The front and side walls of a waste cart's outer box, which lifts off upward for service.
- Datum: centreline, operator's face, floor (x, y, z). Footprint: x ±330, y 202 to 1260, front corners R45. Height: z 250, on a foam gasket, to 1046.
- A bulkhead with 22 mm flanges closes the rear.
- M5 screws from below: x 304 at y 300, 600, 900, 1170; x −304 at y 285, 945, 1060, 1170; (±200, 1234). Rivet tails stand up at (±304, 680), (±304, 980) and (±80, 1234); bumper screw points 10 inside the edge: x ±320 at y 260 to 1185, every 185; y 1250 at x ±55, ±160 and ±250; and two in each front corner.
- Left doorway: y 300 to 920, z 400 to 930. Two hinges take 4 mm rivets at y 970, z 490 ± 22 and 840 ± 22.
- The liner inside has a sill reaching x −310, y 307 to 913.
- A gutter at z 1017.5 must drain outward.
- It carries lid and door, not the waste. Hosed daily. 200 a year.

One sheet forms three walls, so the only upright seams are at the bulkhead. I use 2 mm 5052, laser-cut, flanged at the foot, rolled at the two front corners, and powder coated after the box is welded.

Three inward flanges, 36 wide, spread the box on its gasket and hold clinch nuts for the ten screws. Along the doorway the left flange is cut back to 16 mm. It then ends at x −314 and passes the liner's sill with 4 mm to spare; at full width it would catch the sill as the box lifts.

The flanges have 11 mm holes over the rivet tails and 5.5 mm holes over the screw points, so the box sits flat. Reliefs of 3 × 5 mm beside each flange let it fold cleanly and are welded shut.

Four slots, 30 × 6 mm, start at gutter level: two in the front and two in the left wall. The doorway's corners are R10.

The part in build123d (millimetres):

```python
"""Box shell. It stands on its gasket all round: on three foot flanges, and between them on its own edge. The left flange is narrow along the doorway,
so that the box lifts off past the liner's sill. The reliefs beside the flanges are filled by the weld."""

from build123d import *

X, Y, Z = Vector(1, 0, 0), Vector(0, 1, 0), Vector(0, 0, 1)
SIDES = (1, -1)
CLINCH = {4: (5.4, 7.9), 5: (6.4, 8.7), 6: (8.75, 11.1)}  # self-clinching nuts: hole, body
RIVET_HOLE = 4.3
WIDTH, LENGTH, CORNER = 660, 1260, 45
HALF = WIDTH / 2
SKIN = 2  # aluminium panels, folded at an inner radius of one thickness
CONSOLE_DEPTH, SEAM = 200, 2
BOX_REAR, BOX_TOP = CONSOLE_DEPTH + SEAM, 1046
FOOT_FLANGE = 36
SHELL_SCREW_IN = 26
BUMPER_SCREW_IN = 10
BUMPER_RELIEF = 5.5
BOX_SCREW_YS = {1: (300, 600, 900, 1170), -1: (285, 945, 1060, 1170)}  # by side; the left foot flange is narrow along the doorway
BOX_SCREWS = [(s * (HALF - SHELL_SCREW_IN), y) for s in SIDES for y in BOX_SCREW_YS[s]] + [(s * 200, LENGTH - SHELL_SCREW_IN) for s in SIDES]
SKIRT_RIVETS = [(s * (HALF - SHELL_SCREW_IN), y) for s in SIDES for y in (680, 980)] + [(s * 80, LENGTH - SHELL_SCREW_IN) for s in SIDES]  # they hold the skirts while the box is off
RIVET_RELIEF, PANEL_GASKET = 11, (3, 2)  # foam under cap, hatch and box: free and fitted
DOORWAY_FLANGE, BEND_RELIEF = 16, (3, 5)
TUBE = 40
FRAME_Z = 206
FRAME_TOP = FRAME_Z + TUBE
DECK_TOP = FRAME_TOP + SKIN
BOX_FOOT = DECK_TOP + PANEL_GASKET[1]
BUMPER_SIDE_HOLES, BUMPER_END_HOLES = [185 * k for k in range(-3, 4)], (-250, -160, -55, 55, 160, 250)  # along each strip
BUMPER_SCREWS = [(s * (HALF - BUMPER_SCREW_IN), LENGTH / 2 + y) for s in SIDES for y in BUMPER_SIDE_HOLES] + [(x, y) for y in (BUMPER_SCREW_IN, LENGTH - BUMPER_SCREW_IN) for x in BUMPER_END_HOLES]
RIB = 20
LID_GASKET = (9, 6.5)
LID_Z = BOX_TOP - SKIN
RIM_TOP = LID_Z - RIB - LID_GASKET[1]
SCUPPER, SCUPPER_X, SCUPPER_YS = (30, 6), 222, (250, 1180)  # the gutter drains through the front and the left wall
DOORWAY_YS = (300, 920)
DOORWAY_ZS = (400, 930)
DOOR_HINGE_ZS = (490, 840)
DOOR_RIVET_PITCH = 44
DOOR_POST_YS = (DOORWAY_YS[0] - RIB / 2, DOORWAY_YS[1] + 50)
DOOR_MID_Z = sum(DOORWAY_ZS) / 2
UP = (Align.CENTER, Align.CENTER, Align.MIN)


def at(x=0.0, y=0.0, z=0.0, up=Z, right=None):
    """A place whose own z points along up."""
    return Location(Plane(origin=(x, y, z), z_dir=up, x_dir=right or (Y if abs(Vector(up).X) > 0.9 else X)))


def block(xs, ys, zs, mode=Mode.ADD):
    with Locations((sum(xs) / 2, sum(ys) / 2, sum(zs) / 2)):
        Box(abs(xs[1] - xs[0]), abs(ys[1] - ys[0]), abs(zs[1] - zs[0]), mode=mode)


def rods(places, d, length, way=Z, mode=Mode.ADD):
    """Round bars that start at these places and run along way."""
    with Locations(*[at(*place, up=way) for place in places]):
        Cylinder(d / 2, length, align=UP, mode=mode)


def holes(places, d, depth, way=Z):
    rods(places, d, depth, way, Mode.SUBTRACT)


def pad(place, size, radius, depth, mode=Mode.ADD):
    """A rounded rectangle at a place, drawn out along that place's z."""
    with BuildSketch(Plane(place)) as outline:
        RectangleRounded(size[0], size[1], radius)
    extrude(outline.sketch, amount=depth, mode=mode)


def flange(a, b, wall_way, flange_way, width, t=SKIN):
    """A square bend and its flange. The outer faces would meet on the line a to b; the wall begins two thicknesses from it."""
    a, b, r = Vector(a), Vector(b), 2 * t
    with BuildSketch(Plane(origin=a, x_dir=wall_way, z_dir=wall_way.cross(flange_way))) as section:
        with BuildLine():
            CenterArc((r, r), r, 180, 90)
            CenterArc((r, r), t, 180, 90)
            Line((r, 0), (r, t))
            Polyline((0, r), (0, width), (t, width), (t, r))
        make_face()
    extrude(section.sketch, amount=(b - a).length, dir=(b - a).normalized())


def wrap(half, closed_y, open_y, radius, z0, z1):
    """A wall with two rolled corners, shut at one end and open at the other."""
    reach = abs(open_y - closed_y)
    with BuildSketch(Plane.XY.offset(z0)) as plan:
        with Locations((0, open_y)):
            RectangleRounded(2 * half, 2 * reach, radius)
            RectangleRounded(2 * (half - SKIN), 2 * (reach - SKIN), radius - SKIN, mode=Mode.SUBTRACT)
        with Locations((0, (open_y + closed_y) / 2)):
            Rectangle(2 * half + 2, reach, mode=Mode.INTERSECT)
    extrude(plan.sketch, amount=z1 - z0, dir=Z)


def outline_of(plane, corners):
    with BuildSketch(plane) as outline:
        Polygon(*[c[:2] for c in corners], align=None)
        for u, v, radius in (c for c in corners if len(c) == 3):
            fillet(outline.vertices().sort_by_distance((u, v, 0))[0], radius)
    return outline.sketch


def foot_holes(screws, bumper_screws, z):
    holes([(x, y, z) for x, y in screws], CLINCH[5][0], SKIN)
    holes([(x, y, z) for x, y in bumper_screws], BUMPER_RELIEF, SKIN)


DOORWAY = (DOORWAY_YS[1] - DOORWAY_YS[0], DOORWAY_ZS[1] - DOORWAY_ZS[0])
DOORWAY_Y = sum(DOORWAY_YS) / 2
DOOR_RIVET_ZS = [z + s * DOOR_RIVET_PITCH / 2 for z in DOOR_HINGE_ZS for s in SIDES]
BULKHEAD_FLANGE = 22
BOX_BUMPER_SCREWS = [(x, y) for x, y in BUMPER_SCREWS if y > BOX_REAR]

straight, rear, front = HALF - CORNER - 5, BOX_REAR + BULKHEAD_FLANGE + 4, LENGTH - CORNER - 5
feet = [(Vector(-straight, LENGTH, BOX_FOOT), Vector(straight, LENGTH, BOX_FOOT), -Y)] + [(Vector(s * HALF, rear, BOX_FOOT), Vector(s * HALF, front, BOX_FOOT), X * -s) for s in SIDES]
with BuildPart() as shell:
    wrap(HALF, LENGTH, BOX_REAR, CORNER, BOX_FOOT, BOX_TOP)
    for a, b, way in feet:
        (gap, depth), length = BEND_RELIEF, (b - a).length
        side = [(-gap, 0), (-gap, depth), (0, depth), (0, 2 * SKIN), (length, 2 * SKIN), (length, depth), (length + gap, depth), (length + gap, 0)]
        wall = Plane(origin=a, x_dir=b - a, z_dir=(b - a).cross(Z))
        extrude(outline_of(wall, side), amount=SKIN, dir=way, mode=Mode.SUBTRACT)
        flange(a, b, Z, way, FOOT_FLANGE)
    block((DOORWAY_FLANGE - HALF, FOOT_FLANGE - HALF), DOORWAY_YS, (BOX_FOOT, BOX_FOOT + SKIN), Mode.SUBTRACT)
    foot_holes(BOX_SCREWS, BOX_BUMPER_SCREWS, BOX_FOOT)
    holes([(x, y, BOX_FOOT) for x, y in SKIRT_RIVETS], RIVET_RELIEF, SKIN)
    pad(at(-HALF, DOORWAY_Y, DOOR_MID_Z, X), DOORWAY, 10, SKIN, Mode.SUBTRACT)
    holes([(-HALF, DOOR_POST_YS[1], z) for z in DOOR_RIVET_ZS], RIVET_HOLE, SKIN, X)
    z = RIM_TOP + SCUPPER[1] / 2
    for place in [at(s * SCUPPER_X, LENGTH, z, -Y) for s in SIDES] + [at(-HALF, y, z, X) for y in SCUPPER_YS]:
        pad(place, SCUPPER, 2, SKIN, Mode.SUBTRACT)

result = shell.part
```
